The upper arm of a waist-worn inflatable arm hangs on this piece and swings on it 75° up and 50° down. From the hinge line, the wall that carries it begins 2 mm behind: a flap and belt, 1.8 mm together, with one slot 62 by 4 mm, then a 5 mm plate with two slots 23 by 4 mm at 39 mm centres. Stitch holes in the plate lie 12 and 21 mm below the hinge line. In front is the arm's seat, an inflated cloth face 68 mm long and about 75 wide that falls 7° outward; a second pouch bears on it from above. The lifting chamber can pull the arm away from the wall with up to 250 N. Twenty are made a year, and no stitch may pierce a chamber.

A pin hinge would put hard parts between two air chambers. A strip of heavy TPU-coated nylon, 0.8 mm thick, bends in the 2 mm gap and can be welded to the seat and to the pouch above.

The strip is 58 mm wide, which spans both plate slots and resists twisting of the arm. Behind the gap it divides into two tongues 19 mm wide, one to a slot. Their section is 2 × 19 × 0.8 = 30 mm², so 250 N gives about 8 MPa. The notch between them has 3 mm corner radii, so a tear has no sharp corner to start from.

Behind the plate the tongues turn down 90° for 27 mm and cover both rows of stitch holes. There the sewing is clear of any chamber.

In front, 66 mm lie on the seat at its 7° slope. The end is rounded at 25 mm radius, because a square corner would be the first to peel. It is laser cut and creased hot.

The part in CadQuery (millimetres):

```python
"""Shoulder hinge."""

import math
import cadquery as cq

HEAVY = 0.8
HINGE_OUT = 2
SEAT_SLOPE = 7
SEAT_LENGTH = 68
HINGE_WIDTH = 58
HINGE_TAIL = 27
TONGUE, TONGUE_ROOT = 19, 3  # its tail is two tongues, so that the plate keeps a bridge between their slots
TONGUE_PITCH = HINGE_WIDTH - TONGUE
FOLD_RADIUS = 2
BELT = 1  # two plies of coated 500 denier nylon, 700 g/m2 together
PLATE = 5


def neutral(radius, thick):
    """Where in a bent sheet the length is kept."""
    return 0.38 if radius <= thick else 0.43 if radius <= 3 * thick else 0.5


def shoulder_hinge():
    """From behind the plate, through its slots, onto the upper arm's seat. It is drawn with the seat's part level, so the
    wall leans by 7 degrees; x runs outward, and the hinge line lies at x = -0.15, z = 0.4."""
    length = PLATE + BELT + HINGE_OUT - HINGE_BACK
    slope = math.radians(SEAT_SLOPE)
    sin, cos = math.sin(slope), math.cos(slope)

    # the wall's underside, from the tail's bend towards the seat
    wall = cq.Plane(
        origin=(-length * cos - FOLD_RADIUS * sin, 0, -FOLD_RADIUS - length * sin + FOLD_RADIUS * cos),
        xDir=(cos, 0, sin),
        normal=(-sin, 0, cos),
    )

    def at(x, z):
        """A point of the wall's frame, in the side view."""
        point = wall.toWorldCoords((x, 0, z))
        return point.x, point.z

    seat_end = SEAT_LENGTH - 2
    tail_end = -HEAVY - HINGE_TAIL
    hinge = (
        cq.Workplane("XZ")
        .moveTo(seat_end, 0)
        .lineTo(0, 0)
        .tangentArcPoint(at(length, 0), relative=False)
        .lineTo(*at(0, 0))
        .tangentArcPoint(at(-HEAVY, -HEAVY), relative=False)
        .lineTo(*at(-HEAVY, tail_end))
        .lineTo(*at(-2 * HEAVY, tail_end))
        .lineTo(*at(-2 * HEAVY, -HEAVY))
        .tangentArcPoint(at(0, HEAVY), relative=False)
        .lineTo(*at(length, HEAVY))
        .tangentArcPoint((0, HEAVY), relative=False)
        .lineTo(seat_end, HEAVY)
        .close()
        .extrude(HINGE_WIDTH / 2, both=True)
        .edges("|Z and >X")
        .fillet(HINGE_WIDTH / 2 - 4)
    )

    # the gap between the tongues ends HINGE_OUT before the seat, measured in the flat
    fold = slope * (FOLD_RADIUS + neutral(FOLD_RADIUS, HEAVY) * HEAVY)
    root = length + fold - HINGE_OUT
    gap = (
        cq.Workplane(wall)
        .center(root - HINGE_TAIL, 0)
        .placeSketch(cq.Sketch().rect(2 * HINGE_TAIL, TONGUE_PITCH - TONGUE).vertices().fillet(TONGUE_ROOT))
        .extrude(HINGE_TAIL + 3, both=True)
    )
    return hinge.cut(gap)


HINGE_BACK = (FOLD_RADIUS + HEAVY / 2) * math.tan(math.radians(SEAT_SLOPE / 2))

result = shoulder_hinge()
```
